This upright plate closes the front of a robot's slide frame and holds the fixed end of a ball screw, which pushes or pulls with up to 16 kN. Measured from the screw's axis, it stands on a deck 266 mm below, between two walls 267 mm apart. The screw support has an 85 mm spigot, a 110 mm square flange with corners rounded to 12 mm, and four M10 screws on an 84 mm square. A servo 130 mm square, with a pair of sockets 60 mm across that reach 95 mm above its axis, sits 153 mm below the screw. It is inserted from the front until its sockets stand 64 mm behind the plate, and then shifts 4 mm up or down to tension a belt; its mounting plate takes four M8 screws on 152 x 80 mm. Two M10 buffers sit 82 mm to either side and 10 mm below the axis. Rail beds 232 mm apart begin 10 mm above the axis, and a slide passes 75 mm above it. The plate also carries a belt guard. We need 120 a year, for dusty halls.

One flat plate can hold screw, motor and buffers, so their positions depend on a single piece. I laser-cut it from 20 mm S235 and weld it into the frame. The 85 mm bore and a 148 mm spot face are machined after welding, because the screw must lie true to its rails.

The motor window is 133 x 142 mm. That leaves 1.5 mm at each side of the body and 6 mm above and below it, enough for the 4 mm of belt adjustment. A notch 68 mm wide lets the sockets through. It leaves only 12 mm of plate under the screw's bore; the support's flange stiffens it there.

Above the walls the plate narrows to a gable that ends 66 mm above the screw's axis. It passes between the rail beds and stays 9 mm under the slide. M5 threads in its sloping edges hold the belt guard. The 16 kN thrust puts 4 kN on each M10 screw.

CAD program (FreeCAD, mm):

```python
"""Front wall. About the reach screw's axis; the motor goes through its window."""

import math

import FreeCAD as App
import Part
from FreeCAD import Vector


def grid(dx, dy, at=(0, 0)):
    """The four corners of a rectangle."""
    return [(at[0] + i * dx / 2, at[1] + j * dy / 2) for i, j in ((-1, -1), (1, -1), (1, 1), (-1, 1))]


def row(pitch, count, at=(0, 0)):
    """Points evenly spaced along x."""
    return [(at[0] + (k - (count - 1) / 2) * pitch, at[1]) for k in range(count)]


def heading(p, q):
    return math.degrees(math.atan2(q[1] - p[1], q[0] - p[0]))


def shifted(p, by):
    return p[0] + by[0], p[1] + by[1]


PITCH = {3: 0.5, 4: 0.7, 5: 0.8, 6: 1, 8: 1.25, 10: 1.5, 12: 1.75, 16: 2, 20: 2.5}
TAP_DRILL = {3: 2.5, 4: 3.3, 5: 4.2, 6: 5, 8: 6.8, 10: 8.5, 12: 10.2, 16: 14, 20: 17.5}
MOUTH = 0.5  # chamfer on reamed and bored holes
SPOT_FACE = 1  # milled off rolled plate where a ring, a flange or a runner block sits
PEDESTAL_H = 900
SEAT_H = 44
PILOT_H = 4
SLEW_H = 40
SEAT_Z = PEDESTAL_H - SPOT_FACE
SLEW_Z = SEAT_Z + SEAT_H
TURRET_Z, TURRET_T = SLEW_Z + SLEW_H - PILOT_H, 25
DECK = TURRET_Z + TURRET_T
BELT_PITCH = 8
SMALL_TEETH, LARGE_TEETH = 24, 48
BELT_TEETH = {"waist": 75, "reach": 75, "lift": 97}
SMALL_R, LARGE_R = (teeth * BELT_PITCH / math.tau for teeth in (SMALL_TEETH, LARGE_TEETH))
MOTOR_SLOTS = grid(152, 80)


def belt_span(teeth):
    """The distance between the pulleys that a belt of so many teeth needs."""
    span = teeth * BELT_PITCH / 3
    for _ in range(20):
        lean = math.asin((LARGE_R - SMALL_R) / span)
        span = (teeth * BELT_PITCH - SMALL_R * (math.pi - 2 * lean) - LARGE_R * (math.pi + 2 * lean)) / (2 * math.cos(lean))
    return span


SPAN = {axis: belt_span(teeth) for axis, teeth in BELT_TEETH.items()}
SUPPORT_D = 85
SUPPORT_SCREWS = (84, 84)
SUPPORT_RECESS = 148
REACH_RAIL_X = 141
REACH_RAIL_Z = 1300
BED_T = 20
WALL_T = 15
CROSS_T = 20
WALL_IN, WALL_TOP = REACH_RAIL_X - WALL_T / 2, REACH_RAIL_Z - BED_T
REACH_SCREW_Z = 1270
WALL_CROWN = [(106, WALL_TOP - REACH_SCREW_Z), (62, 66)]  # the front wall's gable, which carries the belt guard
FRONT_BUFFERS = row(164, 2, (0, -10))
NEAR = Vector(1, 0, 0)
BACK = Vector(0, 1, 0)
UP = Vector(0, 0, 1)


def outline(corners):
    """A face through corners (x, y), or (x, y, radius) where they are rounded."""
    points = [Vector(c[0], c[1], 0) for c in corners]
    bends = []
    for k, corner in enumerate(corners):
        here = points[k]
        if len(corner) == 2:
            bends.append((here,))
            continue
        radius = corner[2]
        before = (points[k - 1] - here).normalize()
        after = (points[(k + 1) % len(points)] - here).normalize()
        half = before.getAngle(after) / 2
        reach = radius / math.tan(half)
        middle = here + (before + after).normalize() * (radius / math.sin(half) - radius)
        bends.append((here + before * reach, middle, here + after * reach))
    edges = []
    for k, bend in enumerate(bends):
        edges.append(Part.LineSegment(bends[k - 1][-1], bend[0]).toShape())
        if len(bend) == 3:
            edges.append(Part.Arc(*bend).toShape())
    return Part.Face(Part.Wire(edges))


def mirrored(half):
    """A whole outline from its half at +x."""
    return half + [(-c[0], *c[1:]) for c in reversed(half)]


def holes(part, face, points, d, depth):
    """Holes down from the height of a face."""
    for x, y in points:
        part = part.cut(Part.makeCylinder(d / 2, depth, Vector(x, y, face - depth)))
    return part


def bored(part, face, points, d, depth):
    """Seats with a lead-in."""
    part = holes(part, face, points, d, depth)
    for x, y in points:
        part = part.cut(Part.makeCone(d / 2, d / 2 + MOUTH, MOUTH, Vector(x, y, face - MOUTH)))
    return part


def tapped(part, seat, size, depth):
    """A blind thread, drilled three pitches deeper, in a seat whose z points out of the metal."""
    into = seat.Rotation.multVec(-UP)
    r = TAP_DRILL[size] / 2
    drilled = depth + 3 * PITCH[size]
    part = part.cut(Part.makeCylinder(r, drilled, seat.Base, into))
    # the drill's point
    part = part.cut(Part.makeCone(r, 0, r / math.tan(math.radians(59)), seat.Base + into * drilled, into))
    return part.cut(Part.makeCylinder(size / 2, depth, seat.Base, into))


CENTRE = [(0, 0)]
GABLE = heading(*reversed(WALL_CROWN))
BELT_GUARD_SCREWS = [
    App.Placement(Vector(0, 0, 13), App.Rotation(BACK, turn))
    * App.Placement(Vector(*WALL_CROWN[1], 0), App.Rotation(UP, GABLE))
    * App.Placement(Vector(30, 0, 0), App.Rotation(NEAR, -90))
    for turn in (0, 180)
]

foot, shoulder, motor = DECK - REACH_SCREW_Z, WALL_TOP - REACH_SCREW_Z, -SPAN["reach"]
wall = outline(mirrored([(WALL_IN, foot), (WALL_IN, shoulder), WALL_CROWN[0], (*WALL_CROWN[1], 10)])).extrude(UP * CROSS_T)
window = outline(mirrored([(66.5, motor - 71, 4), (66.5, motor + 71, 4), (34, motor + 71, 4), (34, motor + 98, 4)]))
wall = wall.cut(window.extrude(UP * CROSS_T))

recess = Part.makeCylinder(SUPPORT_RECESS / 2, SPOT_FACE, Vector(0, 0, CROSS_T - SPOT_FACE))
recess.rotate(Vector(0, 0, 0), UP, 90)  # its seam lies beyond the wall's top edge
wall = wall.cut(recess)
wall = bored(wall, CROSS_T - SPOT_FACE, CENTRE, SUPPORT_D, CROSS_T)
wall = holes(wall, CROSS_T, grid(*SUPPORT_SCREWS) + FRONT_BUFFERS, 10, CROSS_T)
wall = holes(wall, CROSS_T, [shifted(p, (0, motor)) for p in MOTOR_SLOTS], 8, CROSS_T)
for seat in BELT_GUARD_SCREWS:
    wall = tapped(wall, seat, 5, 10)

result = wall
Part.show(result)
```
